- A hand-moved grinder table, 88 kg with its load (estimated), ends its stroke against a fixed block. This sprung part sits in a stop on the table and softens the blow before a solid screw ends the motion.
- Measured from the floor of its bore: the bore is 10 mm in diameter and 38 deep. The floor is a 4 mm wall with a 5.2 mm hole through it.
- The solid screw ends 3 mm beyond the bore's mouth. This part must touch the block 8 mm earlier, and must never become the solid stop itself.
- Spring: 9.6 mm outside, 6.8 inside. It stands on the bore's floor, 28 mm long at rest with 35 N, and gives 92 N after 8 mm.
- At rest the part must stay in the stop against those 35 N.
- Grinding dust is about.
- 120 are needed a year.

Over 8 mm the spring takes up (35 + 92) / 2 x 0.008 = 0.5 J, enough to stop 88 kg from √(2 x 0.5 / 88) = 0.11 m/s.

The nose therefore stands 38 + 3 + 8 = 49 mm from the bore's floor. The head is 9.9 mm in diameter and 21 long, so 10 mm of it is still guided in the bore at rest. Behind it a 6.5 mm neck keeps the spring straight.

The neck ends 9 mm above the floor. The solid screw meets the block after 8, so the neck never strikes.

A 5 mm stem goes on through the wall. Its groove, 4 mm in diameter, takes a snap-on clip that holds the plunger in: 35 / (π x 4² / 4) = 2.8 MPa.

All of it is round, so it is turned from C45 bar. At 92 N the flat of the nose, about 6 mm across, is pressed with only 3 MPa and needs no hardening.

The model, in build123d:

```python
"""Plunger. From the floor of its bore."""

from build123d import *

X, Y, Z, ORIGIN = Vector(1, 0, 0), Vector(0, 1, 0), Vector(0, 0, 1), (0, 0, 0)
DOG_SIZE = (32, 42, 26)
DOG_SCREW_OUT = 3
CUSHION = 8


def facing(place, way):
    """A frame at place whose z points along way."""
    way = Vector(way)
    return Plane(origin=place, x_dir=Y if abs(way.X) > 0.5 else X, z_dir=way).location


def figure(plane, outline):
    """A sketch through corners of (u, v), or (u, v, size): a positive size rounds the corner, a negative one chamfers it."""
    with BuildSketch(plane) as section:
        with BuildLine():
            Polyline([p[:2] for p in outline], close=True)
        make_face()
        for u, v, size in (p for p in outline if len(p) == 3 and p[2]):
            corner = section.vertices().sort_by_distance((u, v, 0))[0]
            if size > 0:
                fillet(corner, size)
            else:
                chamfer(corner, -size)
    return section.sketch


def turned(profile, at=ORIGIN, way=Z, mode=Mode.ADD, arc=(0, 360)):
    """A closed outline of (r, z) revolved about way."""
    frame = Plane(facing(at, way) * Rot(0, 0, arc[0]))
    revolve(figure(Plane(frame.origin, frame.x_dir, -frame.y_dir), profile), Axis(frame.origin, frame.z_dir), arc[1] - arc[0], mode=mode)


PLUNGER_D, PLUNGER_STEM, PLUNGER_PLAY, DOG_WALL, PLUNGER_GROOVE = 10, 5, 0.1, 4, (4, 0.8)  # groove for DIN 6799 4
PLUNGER_CLIP_ZS = (-DOG_WALL - 0.7, -DOG_WALL - 0.7 + PLUNGER_GROOVE[1])
PLUNGER_COIL = {"wire": 1.4, "outer": 9.6, "active_coils": 10, "free_length": 33, "fitted_length": 28}  # 35 N, and 92 N at the dead stop

stem, root, head, (near, far) = PLUNGER_STEM / 2, PLUNGER_GROOVE[0] / 2, (PLUNGER_D - PLUNGER_PLAY) / 2, PLUNGER_CLIP_ZS
seat, nose = PLUNGER_COIL["fitted_length"], DOG_SIZE[1] - DOG_WALL + DOG_SCREW_OUT + CUSHION
with BuildPart() as plunger:
    turned([(0, near - 2), (stem, near - 2, -0.5), (stem, near), (root, near), (root, far), (stem, far), (stem, CUSHION + 1), (3.25, CUSHION + 1), (3.25, seat), (head, seat),
            (head, nose, 2), (0, nose)])

result = plunger.part
```
